Right half of the case in which two wheels throw 40 mm balls. Datum: pitch axis crossing the barrel's centreline; t ahead, z up, x right, as seen from in front of the muzzle, from the joint at x 0; mm.

- Barrel: tube 47.4 across at the flange, tapering to 46.7 at its front end, t 45.5; flange 60.4 across from t 13.8 to 16.8. The case turns on it 90° each way, until it meets one of two stops on the flange's front, which reach to t 19.4 and have their outer faces at x ±25, z -11 to -16. It must not come off.
- Gimbal, which carries the barrel: its front edges stop the collar's rear face, at t 11, when the head is pitched 30° up or 25° down.
- Sprung detent pin on z 28: nose 3, tail 2.4 across, pressing rearward on the flange, which has a groove for it every 30°.
- Two wheels, 52 x 14, centred at x 0, t 64, z ±45. The upper one's motor, 27.7 across and 32.6 long, has its face at x 17, a 10 mm boss and M2.5 threads 8 either side along t. It runs for an hour at a time.
- Motor cap: joint x 42, ST2.2 screws 19.5 either side.
- Left half: ST2.9 screws from the left at (t, z) (20, ±36), (95.8, ±29.4).
- Loads: 30 N down on the muzzle at t 100.5; 50 N between the wheels.
- 20,000 a year.

A case that turns on a flange yet can't come off is easiest as two halves closed round it, with no ring or clip. This one is moulded ABS, drawn sideways from the joint.

The collar's rear wall lies behind the flange with 0.4 mm of play at the joint, which the draft narrows to 0.1 mm at x 30, and its front wall runs on the tube, so two thin walls serve as plain bearings. A rib and the front wall guide the detent pin at its nose and tail, and the spring bears on the front wall. The rib's lower edge, at z 25, also ends the turn one way on the barrel's stop; the left half's rib ends it the other way.

The motor screws to a 2.4 mm wall at x 17, inside a can that is part of the moulding. That ties motor and barrel seats together, so the wheel's place depends on one part. For long sessions, two slots in this wall let the spinning wheel move air along the outside of the motor, in the gap of 0.8 mm or more between it and the can. Plain 4 mm holes beside the motor's boss would pass none: they would end 11.5 mm from its axis, and its flat, closed face lies on the wall out to 13.85 mm. The slots run from 12.6 to 14.6 mm, over 80° each, which leaves 30 mm² open past the motor's edge. They lie ahead of the axis and behind it, so the wall stays whole above and below, where the wheels' 50 N tips the motor against it. The motor cap's notch for the lead, with some 35 mm² free beside the lead, opens the other end.

The muzzle is 44 mm inside, 2 mm round the ball. Screws from the left bite in bosses 11 mm deep, cored from outside to avoid sink marks. Ribs across the barrel stiffen the case against the wheels' 50 N.

The model, in FreeCAD:

```python
"""Head housing. Origin, x and z are the brief's; t runs toward -y."""

import math

import FreeCAD as App
import Part
from FreeCAD import Vector

WALL, THIN, DRAFT = 2.4, 2.0, 0.6
PILOT = 2.4
WELL = 5.9
SMALL_PILOT = 1.7
TUBE_R = 23.7
BORE_R = 21.3
TUBE_END = 45.5
FLANGE = (13.8, 16.8)
DETENT_R = 28
SADDLE = (17.6, 19.4)
SADDLE_Z = 25
DETENT_NOSE = (3, 4)
DETENT_TAIL = (2.4, 11)
COLLAR_OUT, COLLAR, BODY_R, MUZZLE, MUZZLE_BORE = 33.5, (11, 29.5), 28, 100.5, 22
WHEEL_AT, WHEEL_Z, CASE_R, CASE_TOP, CASE_HALF, HEAD_EAR = 64, 45, 29.5, 78, 17, 44.5
HEAD_RIBS, RIB_CREST, RIB_TIP = (33.5, 45, 78.5, 88), 34.5, 34.5
BLOCK_BACK, BLOCK_HALF, BLOCK_H, BEAD_R, BEAD = 91, 19, 34, 30.3, (88, 95)
HEAD_SCREWS = [(-t, s * z) for t, z in ((20, 36), (95.8, 29.4)) for s in (1, -1)]
CAN_R = 17
CAN_SEAM = 42
CAP_SCREW = 19.5
LUG_BLEND = 3
MOTOR_D = 27.7
MOTOR_HOLES = 8


def slope(angle):
    return math.tan(math.radians(angle))


def across(x):
    return App.Placement(Vector(x, 0, 0), App.Rotation(Vector(1, 1, 1), 120))


def ahead(t):
    return App.Placement(Vector(0, -t, 0), App.Rotation(Vector(1, 0, 0), 90))


def outline(bends):
    """The edges of a closed outline: arcs (u, v, radius, from angle, to angle), and lines from each to the next."""
    ends = []
    for u, v, r, a0, a1 in bends:
        ends.append([Vector(u + r * math.cos(math.radians(a)), v + r * math.sin(math.radians(a)), 0) for a in (a0, a1)])
    edges = []
    for i, (u, v, r, a0, a1) in enumerate(bends):
        if r:
            circle = Part.Circle(Vector(u, v, 0), Vector(0, 0, 1), r)
            edges.append(Part.ArcOfCircle(circle, math.radians(min(a0, a1)), math.radians(max(a0, a1))).toShape())
        p, q = ends[i][1], ends[(i + 1) % len(ends)][0]
        if p.distanceToPoint(q) > 1e-6:
            edges.append(Part.LineSegment(p, q).toShape())
    return edges


def rectangle(u0, u1, v0, v1, radius=0):
    r = radius
    return outline([
        (u1 - r, v1 - r, r, 0, 90),
        (u0 + r, v1 - r, r, 90, 180),
        (u0 + r, v0 + r, r, 180, 270),
        (u1 - r, v0 + r, r, 270, 360),
    ])


def arc_band(centre, r0, r1, a0, a1):
    return outline([(*centre, r1, a0, a1), (*centre, r0, a1, a0)])


def drafted(foot, top, plane, height):
    """The solid between two outlines with like edges: foot on the plane, top at the height (backward if negative)."""
    rise = Vector(0, 0, height)
    faces = [Part.Face(Part.Wire(foot)), Part.Face(Part.Wire(top)).translated(rise)]
    for a, b in zip(foot, top):
        a0, a1 = a.valueAt(a.FirstParameter), a.valueAt(a.LastParameter)
        b0, b1 = b.valueAt(b.FirstParameter) + rise, b.valueAt(b.LastParameter) + rise
        if isinstance(a.Curve, Part.Line):
            faces.append(Part.Face(Part.makePolygon([a0, a1, b1, b0, a0])))
        else:
            sweep = math.degrees(a.LastParameter - a.FirstParameter)
            faces.append(Part.makeLine(a0, b0).revolve(a.Curve.Center, Vector(0, 0, 1), sweep))
    faces = Part.Shell(faces).Faces
    lowest = min(faces, key=lambda f: f.CenterOfMass.z)
    if lowest.normalAt(0, 0).z > 0:  # the faces point inward
        for face in faces:
            face.reverse()
    solid = Part.Solid(Part.Shell(faces))
    solid.Placement = plane
    return solid


def pad(u0, u1, v0, v1, plane, height, radius=0):
    """A rectangle extruded from a plane, narrowing as it goes."""
    i = abs(height) * slope(DRAFT)
    top = rectangle(u0 + i, u1 - i, v0 + i, v1 - i, radius - i if radius else 0)
    return drafted(rectangle(u0, u1, v0, v1, radius), top, plane, height)


def posts(spots, d, plane, height, draft=DRAFT):
    """Round bosses, of diameter d where they stand on the plane."""
    h = abs(height)
    # either turn also puts the seam on the -x side of the plane
    way = App.Rotation(Vector(0, 0, 1) if height > 0 else Vector(0, 1, 0), 180)
    solids = []
    for u, v in spots:
        solid = Part.makeCone(d / 2, d / 2 - h * slope(draft), h) if draft else Part.makeCylinder(d / 2, h)
        solid.Placement = plane * App.Placement(Vector(u, v, 0), way)
        solids.append(solid)
    return solids


def holes(spots, d, plane, depth, draft=0):
    return posts(spots, d, plane, depth, draft)


def pilots(spots, plane, depth, d=PILOT):
    """For screws that form their own thread."""
    return holes(spots, d, plane, depth, 0.52)


AXIS = [(0, 0)]


def slab(t0, t1):
    """All between two stations along the barrel, narrowing away from the head's seam."""
    return pad(-t1, -t0, -90, 90, across(0), 40)


def drum(r, t0, t1, edge=0.0):
    part = posts(AXIS, 2 * r, ahead(t0 - 1), t1 - t0 + 2, 0)[0].common(slab(t0, t1))
    if edge:
        part = part.makeFillet(edge, [e for e in part.Edges if not isinstance(e.Curve, Part.Line)])
    return part


def case_outline(inset=0.0):
    ear_u, ear_v = -COLLAR[0] - 0.5 - 8, HEAD_EAR - 8
    notch_u, notch_v = -WHEEL_AT + CASE_R + 0.6, HEAD_EAR + 0.6
    end_v = CASE_TOP - CASE_R
    return outline([
        (ear_u, ear_v, 8 - inset, 0, 90),
        (notch_u, notch_v, 0.6 + inset, 270, 180),
        (-WHEEL_AT, end_v, CASE_R - inset, 0, 180),
        (-WHEEL_AT, -end_v, CASE_R - inset, 180, 360),
        (notch_u, -notch_v, 0.6 + inset, 180, 90),
        (ear_u, -ear_v, 8 - inset, 270, 360),
    ])


def case(inset, height, edge):
    """The wheel's case, with its top edges rounded."""
    solid = drafted(case_outline(inset), case_outline(inset + height * slope(1)), across(0), height)
    top = max(solid.Faces, key=lambda f: f.CenterOfMass.x)
    return solid.makeFillet(edge, top.Edges)


MOTOR_AT = (-WHEEL_AT, WHEEL_Z)
CAP_SCREWS = [(-WHEEL_AT + s * CAP_SCREW, WHEEL_Z) for s in (-1, 1)]
MOTOR_SCREWS = [(-WHEEL_AT + s * MOTOR_HOLES, WHEEL_Z) for s in (-1, 1)]
VENT_R, VENT_HALF = (12.6, 14.6), 40  # slots that reach past the motor's edge, for air along its outside: radii, and half the angle of each
HEAD_WALL = COLLAR[1] - WALL  # the collar's front wall: second seat on the barrel, and the detent spring's abutment


def can_outline(grow=0.0):
    """A motor's can, into which its two screw lugs are blended."""
    u, v = MOTOR_AT
    can, lug, blend = CAN_R + grow, 3.5 + grow, LUG_BLEND - grow
    # centre of a blend, from the can's, and its directions from the can and from the lug
    x = ((CAN_R + LUG_BLEND) ** 2 - (3.5 + LUG_BLEND) ** 2 + CAP_SCREW ** 2) / (2 * CAP_SCREW)
    y = math.sqrt((CAN_R + LUG_BLEND) ** 2 - x ** 2)
    a = math.degrees(math.atan2(y, x))
    b = math.degrees(math.atan2(y, x - CAP_SCREW))
    return outline([
        (u + CAP_SCREW, v, lug, -b, b),
        (u + x, v + y, blend, 180 + b, 180 + a),
        (u, v, can, a, 180 - a),
        (u - x, v + y, blend, -a, -b),
        (u - CAP_SCREW, v, lug, 180 - b, 180 + b),
        (u - x, v - y, blend, b, a),
        (u, v, can, 180 + a, 360 - a),
        (u + x, v - y, blend, 180 - a, 180 - b),
    ])


def head_skin():
    """One half of the head, from its seam toward +x, with the motor's can on top."""
    parts = [
        drum(COLLAR_OUT, *COLLAR, 1.5),
        drum(BODY_R, COLLAR[0] + 5, MUZZLE),
        drum(BEAD_R, *BEAD, 1.8),
        pad(-MUZZLE, -BLOCK_BACK, -BLOCK_H, BLOCK_H, across(0), BLOCK_HALF, 1),
    ]
    p, q = Vector(CASE_HALF - 1, 0, RIB_TIP + 0.7), Vector(CASE_HALF - 1, 0, -RIB_TIP - 0.7)
    arc = Part.Arc(p, Vector(RIB_CREST, 0, 0), q).toShape()
    lens = Part.Face(Part.Wire([arc, Part.makeLine(q, p)])).extrude(Vector(0, -MUZZLE, 0))
    for t in HEAD_RIBS:
        parts.append(lens.common(slab(t - 1.25, t + 1.25)))
    rise = CAN_SEAM - CASE_HALF + 1
    parts.append(drafted(can_outline(rise * slope(DRAFT)), can_outline(), across(CASE_HALF - 1), rise))
    return case(0, CASE_HALF, 3.4).fuse(parts).removeSplitter()


def head_room():
    room = case(THIN, CASE_HALF - WALL, 1).fuse([
        drum(COLLAR_OUT - WALL, COLLAR[0] + WALL, HEAD_WALL + 1),
        drum(BODY_R - WALL, COLLAR[0] + 5, MUZZLE - WALL),
        drum(BEAD_R - WALL, BEAD[0] + 1, BEAD[1] - WALL),
        pad(WALL - MUZZLE, -BLOCK_BACK + 3, WALL - BLOCK_H, BLOCK_H - WALL, across(0), BLOCK_HALF - WALL - 0.6),
    ]).removeSplitter()
    wall = across(40)
    for solid in [
        pad(-COLLAR[1] - 0.3, -HEAD_WALL + 0.4, -60, 60, wall, -41),
        pad(-TUBE_END - 2.6, -TUBE_END + 0.2, -20, 20, wall, -41),
        pad(-MUZZLE + 1, -TUBE_END - 1, -1.1, 1.1, wall, MUZZLE_BORE - 40 - 0.3),
        *posts(HEAD_SCREWS, 9, across(20), -21),
        pad(-SADDLE[1] - 0.35, -SADDLE[0] + 0.35, SADDLE_Z - 0.35, 34, wall, -41),
    ]:
        room = room.cut(solid)
    return room.removeSplitter()


HOUSING_FLOOR = 11


def make_head_housing():
    cuts = [
        *holes(AXIS, 2 * TUBE_R + 0.3, ahead(0), FLANGE[1]),
        *holes(AXIS, 2 * TUBE_R + 0.05, ahead(FLANGE[1]), COLLAR[1]),
        *holes(AXIS, 2 * BORE_R + 3.8, ahead(COLLAR[1]), WHEEL_AT - COLLAR[1]),
        *holes(AXIS, 2 * MUZZLE_BORE, ahead(MUZZLE + 1), -4),
        *holes([(0, DETENT_R)], DETENT_NOSE[0] + 0.2, ahead(FLANGE[1]), 4),
        *holes([(0, DETENT_R)], DETENT_TAIL[0] + 0.2, ahead(HEAD_WALL - 1), 5),
        *holes([MOTOR_AT], MOTOR_D + 2.2, across(CAN_SEAM), CASE_HALF - CAN_SEAM, DRAFT),
        *holes([MOTOR_AT], 10.2, across(CASE_HALF), -WALL),
        *holes(MOTOR_SCREWS, 2.7, across(CASE_HALF), -WALL),
    ]
    for angle in (0, 180):  # the wall stays whole above and below the motor's axis
        vent = arc_band(MOTOR_AT, *VENT_R, angle - VENT_HALF, angle + VENT_HALF)
        cuts.append(drafted(vent, vent, across(CASE_HALF), -WALL))
    cuts += pilots(CAP_SCREWS, across(CAN_SEAM), -9, SMALL_PILOT + 0.1)
    cuts += holes(CAP_SCREWS, 3.4, across(CASE_HALF - WALL), CAN_SEAM - CASE_HALF - 8.5, DRAFT)
    cuts += holes(HEAD_SCREWS, WELL, across(20), HOUSING_FLOOR - 20, DRAFT)
    cuts += pilots(HEAD_SCREWS, across(0), HOUSING_FLOOR)
    cuts += holes(HEAD_SCREWS, 5.6, across(0), 1.2, 3)

    part = head_skin().cut(head_room())
    for solid in cuts:
        part = part.cut(solid)
    return part.removeSplitter()


result = make_head_housing()
Part.show(result)
```
